The hanging link of a milking robot's arm needs a main body about 1.2 m long. From the elbow axis as datum (x outward, y along the axis, z up), a 60 mm axle tube passes through both sides at x 0, z 0. An electric actuator, 60 mm square, swings on trunnions at x -50, z -510 and slants through the back. At the bottom, plates with outer faces at y ±142 carry the lower arm's hinge. A plastic cover closes the outer side; its posts take M6 screws at y ±135, z -110; y ±35, z -900; and y ±105, z -1115. Cables enter at y 95, z -155 through a 52 mm grommet, and a water line leaves one side at z -860 through a 24 mm one. Bending reaches 1,350 N m. It is washed daily; 2,000 a year.

Cables and an actuator must lie inside, so I fold a deep U and leave its outer side to the cover. One sheet of 3 mm stainless 304 makes the back and both sides, 140 mm deep. It tapers from 436 mm wide at the top, where the axle tube wants a wide hold, to 300 mm at the bottom, where the hinge plates just fit.

The actuator passes through a window 70 mm wide and 300 mm high. There the section modulus is about 32,000 mm³ at the free edges, so 1,350 N m gives 42 MPa.

The axle holes are 60.5 mm, for welding the tube in. Six 6.6 mm holes take the cover's screws from behind. The 24 mm hole is repeated on the other side as a spare. All openings are cut in the flat, before the two folds.

The part in CadQuery (millimetres):

```python
"""Hanging channel."""

import math
import cadquery as cq

T = 3
BEND_R = 4  # inside radius
AXLE_D = 60
WEB_X, CHANNEL_X, CHANNEL_Z, CHANNEL_Y = -95, 45, (50, -1150), (218, 150)
TRUNNION = (-50, -510)
LINK_WAY = (95, -155)
BOTH = (1, -1)

LONG_POSTS = [(s * 135, -110) for s in BOTH]
SHORT_POSTS = [(s * y, z) for y, z in ((35, -900), (105, -1115)) for s in BOTH]


def channel_half_width(z):
    return CHANNEL_Y[0] + (CHANNEL_Y[1] - CHANNEL_Y[0]) * (z - CHANNEL_Z[0]) / (CHANNEL_Z[1] - CHANNEL_Z[0])


def flange_hole(x, y, z, d):
    """A round cutter square to the flange on the +y side."""
    way = (0, CHANNEL_Z[0] - CHANNEL_Z[1], CHANNEL_Y[1] - CHANNEL_Y[0])
    plane = cq.Plane(origin=(x, y, z), xDir=(1, 0, 0), normal=way)
    return cq.Workplane(plane).circle(d / 2).extrude(8, both=True)


def make_hanging_channel():
    (top, bottom), (wide, narrow) = CHANNEL_Z, [y - BEND_R - T for y in CHANNEL_Y]

    web = (
        cq.Workplane("YZ", origin=(WEB_X, 0, 0))
        .polyline([(wide, top), (-wide, top), (-narrow, bottom), (narrow, bottom)])
        .close()
        .extrude(T)
    )
    actuator = (  # elbow actuator
        cq.Workplane("XY")
        .box(4 * T, 70, 300)
        .edges("|X")
        .fillet(10)
        .translate((WEB_X, 0, TRUNNION[1] + 65))
    )
    cable = cq.Workplane("YZ", origin=(WEB_X, 0, 0)).center(*LINK_WAY).circle(52 / 2).extrude(8, both=True)
    screws = (
        cq.Workplane("YZ", origin=(WEB_X, 0, 0))
        .pushPoints(LONG_POSTS + SHORT_POSTS)
        .circle(6.6 / 2)
        .extrude(8, both=True)
    )
    web = web.cut(actuator).cut(cable).cut(screws)

    # Section of the flange and its bend, square to the sloping edge of the web
    reach, height, c = BEND_R + T, CHANNEL_X - WEB_X, math.sqrt(0.5)
    section = cq.Plane(
        origin=(WEB_X, narrow, bottom),
        xDir=(0, bottom - top, wide - narrow),
        normal=(0, wide - narrow, top - bottom),
    )
    flange = (
        cq.Workplane(section)
        .moveTo(-reach, height)
        .lineTo(-reach, reach)
        .threePointArc((-reach * c, reach - reach * c), (0, 0))
        .lineTo(0, T)
        .threePointArc((-BEND_R * c, reach - BEND_R * c), (-BEND_R, reach))
        .lineTo(-BEND_R, height)
        .close()
        .extrude(math.dist((narrow, bottom), (wide, top)))
        .cut(flange_hole(0, channel_half_width(0) - 1.5, 0, AXLE_D + 0.5))
        .cut(flange_hole(-20, channel_half_width(-860), -860, 24))
    )

    return web.union(flange).union(flange.mirror("XZ"))


result = make_hanging_channel()
```
